A drive shaft 12 mm thick and 1,190 mm long runs inside a tube in a robot's forearm. It turns at about 2,660 rpm. Held at its ends only, it would whirl near that speed or well below it. Two supports along its length are to stop this, and this part is the body of one.

Everything is centred on the shaft's axis. The tube's bore is 20 mm, as drawn: it scatters a little and cannot be machined so far in. The tube turns too, at a speed of its own. Each support runs on the shaft on two sealed ball bearings, 12 x 18 x 4 mm. It must stand fast in the tube, yet slide in by hand together with the shaft.

The load is only the shaft's own unbalance. Please allow for 600 a year.

There are 4 mm between shaft and tube, and bearings take 3 of them. The body is therefore a thin bush, turned from phosphor bronze bar: 19.75 mm outside and 22 mm long.

It does not touch the tube. Two grooves, 16.7 mm at the bottom, hold O-rings of 2 mm cord. In a 20 mm bore each has 1.65 mm of room and is squeezed by about a sixth. That holds the guide in place, takes up the scatter of the drawn bore and damps the shaft.

A bearing sits at each end, pressed into a seat of 17.99 mm, 4 mm deep. Set this far apart, the two keep the guide in line with the shaft. Behind each seat the bore is 16 mm for 1 mm, so that the shoulder touches the outer ring only. Between them it narrows to 13 mm, which clears the shaft by 0.5 mm.

CAD program (CadQuery, mm):

```python
"""Shaft guide."""

import cadquery as cq

LEAD_IN = 0.5
TIGHT = 0.012

TILT_TUBE = (30, 20)
GUIDE_BEARING = (12, 18, 4)
GUIDE_LENGTH = 22
GUIDE_BORE, GUIDE_SEATS = GUIDE_BEARING[1] - TIGHT, (0, GUIDE_LENGTH - GUIDE_BEARING[2])
GUIDE_RADIUS = (TILT_TUBE[1] - 0.25) / 2

# Half section as (radius, z): up the outside, then down the stepped bore
profile = [
    (GUIDE_RADIUS - LEAD_IN, 0),
    (GUIDE_RADIUS, LEAD_IN),
    (GUIDE_RADIUS, GUIDE_LENGTH - LEAD_IN),
    (GUIDE_RADIUS - LEAD_IN, GUIDE_LENGTH),
    (GUIDE_BORE / 2, GUIDE_LENGTH),
    (GUIDE_BORE / 2, GUIDE_SEATS[1]),
    (16 / 2, GUIDE_SEATS[1]),
    (16 / 2, GUIDE_SEATS[1] - 1),
    (13 / 2, GUIDE_SEATS[1] - 1),
    (13 / 2, GUIDE_BEARING[2] + 1),
    (16 / 2, GUIDE_BEARING[2] + 1),
    (16 / 2, GUIDE_BEARING[2]),
    (GUIDE_BORE / 2, GUIDE_BEARING[2]),
    (GUIDE_BORE / 2, GUIDE_SEATS[0]),
]

result = cq.Workplane("XZ").polyline(profile).close().revolve(360, (0, 0), (0, 1))

# Outer grooves
for diameter, z0, z1 in ((16.7, 7, 9.8), (16.7, 12.2, 15)):
    groove = (
        cq.Workplane("XY", origin=(0, 0, z0))
        .circle(diameter)
        .circle(diameter / 2)
        .extrude(z1 - z0)
    )
    result = result.cut(groove)
```
